Please design the shaft on which a gripper finger swings through 20° and back, 180 times a minute. There are two in a gripper, so 6,000 a year.

Measure from the floor of the blind hole that it drops into. The lower cheek holds it from 0 to 6.8 mm, the finger fills the gap from 6.8 to 14.8, and the upper cheek holds it from there to 22.6, where the body's outer face is. The cheek holes are a push fit for a 2.97 mm shaft; the finger's bore is 3.00.

An M3 set screw with a cone point, its tip 0.7 mm across, comes in square to the shaft at 2.9 mm and has to keep it from climbing out. Nothing may stand above the outer face. The finger loads the shaft with up to 87 N. Grease is applied once, and the shaft must go in blind through finger and cheek.

The finger has no bush, so the shaft itself is the bearing surface. It is stainless 420, cut to length, turned, hardened to 52 HRC and ground centreless to 2.97 mm. That leaves 0.03 of play in the finger.

Strength doesn't decide the size: 87 N spread over the 8 mm gap bends it to 87 × 8 / 8 / 2.57, about 34 MPa.

A length of 22.5 mm ends 0.1 below the outer face. The lower end tapers over 0.8 mm, by 0.3 a side, to find the finger's bore and then the lower cheek.

For the set screw there is a vee groove at 2.9 mm, 1.2 wide and 0.35 deep with 45° flanks. It runs all the way round, so the shaft needs no turning to find the screw. The groove is inside the lower cheek, away from the bending in the gap.

The model, in FreeCAD:

```python
"""Pivot shaft."""

import FreeCAD as App
import Part
from FreeCAD import Vector

LEAD = 0.3  # lead-in chamfers for assembly
RUNNING = 0.03  # play of a ground pin in its bore
BODY_T = 23.6
PIVOT_D = 3
PIVOT_FLOOR = 1
SET_SCREW_Y = -7.9
SHAFT_D, SHAFT_L, SHAFT_NOSE = PIVOT_D - RUNNING, 22.5, 0.8  # its lower end, which tapers
NOTCH_W, NOTCH_DEPTH = 1.2, 0.35  # a vee round the shaft takes the set screw's point
NOTCH_AT = BODY_T / 2 + SET_SCREW_Y - PIVOT_FLOOR


def half_section(*corners):
    """A face of (diameter, z) corners, to be revolved about Z."""
    points = [Vector(d / 2, 0, z) for d, z in corners]
    return Part.Face(Part.makePolygon(points + points[:1]))


end_d, root_d, flat = SHAFT_D - 2 * LEAD, SHAFT_D - 2 * NOTCH_DEPTH, NOTCH_W / 2 - NOTCH_DEPTH
section = half_section(
    (0, 0),
    (end_d, 0),
    (SHAFT_D, SHAFT_NOSE),
    (SHAFT_D, NOTCH_AT - NOTCH_W / 2),
    (root_d, NOTCH_AT - flat),
    (root_d, NOTCH_AT + flat),
    (SHAFT_D, NOTCH_AT + NOTCH_W / 2),
    (SHAFT_D, SHAFT_L - LEAD),
    (end_d, SHAFT_L),
    (0, SHAFT_L),
)
shaft = section.revolve(Vector(0, 0, 0), Vector(0, 0, 1), 360)

result = shaft
Part.show(result)
```
